A pet ball rolls because its core is heavy on one side; this weight goes there, as far out toward +x as it can, with much of it high up to level the axle, and it also holds the motor down in 1 m drops. From the ball's centre, z along the axle: the motor's back flat is at x = 14.45 and its end cap, set in by 0.2 mm all round, ends at z = 5.6; guides stand 11.1 mm apart, with ribs behind at x = 17.35, over a floor that curves up to z = -9.7. A board from z = 8.35 to 9.35 has a notch 11.8 wide, open outward from x = 12; its parts need 2 mm above it, and a switch reaches to x = 3. The dome inside is a sphere of 20.6 mm radius, and below z = 9.2 a nearly upright wall of 18.4 mm radius. Its ceiling is at z = 16.3, where 0.68 mm of squeezed foam presses this part down; two ribs, 4.5 mm each side of the middle, reach down to z = 15.7 as hard stops. Yearly need: 200,000.

Going round the motor, through the board and under the dome takes a crooked outline, but one that can stay the same over the whole width. That suits iron powder pressed across the width between plain punches: no machining, and 7.0 g/cm³.

The leg is 2.75 mm thick and stands 0.1 mm behind the motor, down to z = -7. A shoulder at z = 5.6 rests on the end cap. The neck starts at x = 12.4, 0.4 clear of the notch, and the head reaches back to x = 4 between z = 11.8 and 15.6, over the board's parts. Its outer edge is an arc of 19.6 mm radius, 1 mm inside the dome at mid-width and 0.2 at the sides. Its flat top lies 0.08 mm under the dome's ribs, which stop it, and the motor under it, in a drop.

The width is 11 mm, with 0.05 of play each side. About 101 mm² x 11 mm gives 7.8 g. All corners of the outline are rounded by 0.3 mm for the die.

The model, in FreeCAD:

```python
"""Ballast, lying on its side: y here is the brief's z, along the axle, and the width runs along z from 0 to 11."""

import FreeCAD as App
import Part
from FreeCAD import Vector
from math import sqrt

PIVOT_PLAY = 0.2
MODULE = 0.5
PINION_TEETH, RING_TEETH = 10, 44
MOTOR_X = MODULE * (RING_TEETH - PINION_TEETH) / 2 - PIVOT_PLAY / 4  # the core's weight takes up the pivot's play, into the mesh
FLOOR_Z = -13
CROWN_Z = 18.3
CROWN_WALL = 2
CEILING_Z = CROWN_Z - CROWN_WALL
MOTOR_FLATS = 12
MOTOR_L = 18.6
MOTOR_PLAY = 0.05
BALLAST_W, BALLAST_BACK_X, BALLAST_FOOT_Z, BALLAST_R = 11, 17.3, -7, 19.6
BALLAST_NECK_X, BALLAST_HEAD_X, BALLAST_HEAD_Z, BALLAST_CORNER = 12.4, 4, 11.8, 0.3
FOAM_LEFT = 0.675
MOTOR_CUSHION = (6, 6, 1)
BALLAST_TOP = CEILING_Z - FOAM_LEFT * MOTOR_CUSHION[2]


def leg(radius, other):
    """The second coordinate of a point on a circle about the ball's centre."""
    return sqrt(radius**2 - other**2)


def ball_arc(start, end):
    """The arc about the ball's centre between two points of a profile."""
    a, b = Vector(*start), Vector(*end)
    return Part.Arc(a, (a + b).normalize() * a.Length, b).toShape()


def ballast_outline():
    """Seen from the side, about the ball's centre: leg, shoulder, a neck through the board's notch, and a head that follows the dome."""
    front_x, shoulder_z = MOTOR_X + MOTOR_FLATS / 2 + 2 * MOTOR_PLAY, FLOOR_Z + MOTOR_L
    start, end = (BALLAST_BACK_X, leg(BALLAST_R, BALLAST_BACK_X), 0), (leg(BALLAST_R, BALLAST_TOP), BALLAST_TOP, 0)
    lines = Part.makePolygon([Vector(*p) for p in (
        end, (BALLAST_HEAD_X, BALLAST_TOP, 0), (BALLAST_HEAD_X, BALLAST_HEAD_Z, 0), (BALLAST_NECK_X, BALLAST_HEAD_Z, 0), (BALLAST_NECK_X, shoulder_z, 0),
        (front_x, shoulder_z, 0), (front_x, BALLAST_FOOT_Z, 0), (BALLAST_BACK_X, BALLAST_FOOT_Z, 0), start)])
    return Part.Face(Part.Wire(lines.Edges + [ball_arc(start, end)]))


ballast = ballast_outline().extrude(Vector(0, 0, BALLAST_W))
corners = [e for e in ballast.Edges if e.BoundBox.ZLength > BALLAST_W / 2]
ballast = ballast.makeFillet(BALLAST_CORNER, corners)

result = ballast
Part.show(result)
```
